When a robot lowers its plough, the push of the rubble must be held by the hull, and not by the torque of the lifting servos. A stop on the hull's nose does this by catching a cross rod of the plough.

Positions are from the plough's lift axis and the robot's centreline.

- The nose is an upright face 30 mm ahead, flat from 26 to 44.5 mm below the axis. It has two M3 nuts 36 mm below, 12 mm either side of the centreline.
- The rod is brass, 5 mm thick, and runs across the robot. It must come to rest with its centre 50.3 mm ahead and 35.6 mm below.
- From there it must be free to swing up by 63° about the axis.
- The plough's side plates stand 45.5 mm from the centreline.
- The rod presses with 33 N, square to its radius from the axis.

Rubble and dust get everywhere. Three a year.

The rod moves on a circle, so the surface that stops it should lie along that circle's radius. The force then meets it squarely, and the rod has no tendency to climb or slide. With the rod 50.3 mm ahead and 35.6 mm below, that slope is 35°.

I cut it as a ramp on the upper edge of two cheeks of a U, bent from 2 mm 5052 and black anodised. The web lies on the nose with two 3.4 mm holes. The cheeks are 48 mm apart outside, between the plough's plates, and carry the rod at two places. Dirt falls through between them. Above the rod the ramps are open, so it lifts away freely.

Each cheek takes 16.5 N about 19 mm from the nose. The force slants down and back, so its lever on the cheek's root is 15.7 mm. The cheek is 14 mm high there and loaded on edge: 259 N mm over 65 mm³ is 4 MPa.

The model, in CadQuery:

```python
"""Plough stop. With the lip at the floor, the lower tie rod lies on its two ramps, which point at the lift's axis: the push goes into the hull, and not through the servos.
x runs from nose to tail and z up. The lift's axis is at x = 27, z = 85, and the robot's centreline at y = 0."""

import math
import cadquery as cq

SHEET = 2
M3_CLEAR = 3.4
DECK_Z = 68
DECK_TOP = DECK_Z + SHEET
NOSE_X = -3
BRACKET_FLOOR = 15
AXIS_Z = DECK_TOP + BRACKET_FLOOR
LIFT_X = 27
TIE_RODS, TIE_ROD_D = [(-26, 87), (-25, 52)], 5
PLOUGH_STOP_HALF, PLOUGH_STOP_Z, PLOUGH_STOP_SCREWS = 24, (41, 55), [(y, 49) for y in (-12, 12)]
PLOUGH_DOWN = -2.9

(low, top), half, axis = PLOUGH_STOP_Z, PLOUGH_STOP_HALF, cq.Vector(LIFT_X, AXIS_Z)
arm = axis - cq.Vector(*TIE_RODS[1])
angle = math.atan2(arm.y, arm.x) - math.radians(PLOUGH_DOWN)
up = cq.Vector(math.cos(angle), math.sin(angle))
rod = axis - up * arm.Length
seat = rod + cq.Vector(up.y, -up.x) * (TIE_ROD_D / 2)
toe, crest = seat - up * 4, seat + up * ((top - seat.y) / up.y)

# The bent sheet, open towards the nose
stop = (
    cq.Workplane("XY", origin=(toe.x, 0, low))
    .box(NOSE_X - toe.x, 2 * half, top - low, centered=(False, True, False))
    .edges("|Z and >X").fillet(2 * SHEET)
    .faces("|Z or <X").shell(-SHEET)
)

# The side view, with the ramps
side = (
    cq.Workplane("XZ", origin=(0, half, 0))
    .polyline([(NOSE_X, low), (NOSE_X, top), (crest.x, top), (toe.x, toe.y), (toe.x, low)])
    .close()
    .extrude(2 * half)
)
for x, z, radius in [(crest.x, top, 3), (toe.x, toe.y, 1), (toe.x, low, 2)]:
    side = side.edges(cq.selectors.NearestToPointSelector((x, 0, z))).fillet(radius)

screws = (
    cq.Workplane("YZ", origin=(NOSE_X, 0, 0))
    .pushPoints(PLOUGH_STOP_SCREWS)
    .circle(M3_CLEAR / 2)
    .extrude(-SHEET)
)

result = stop.intersect(side).cut(screws)
```
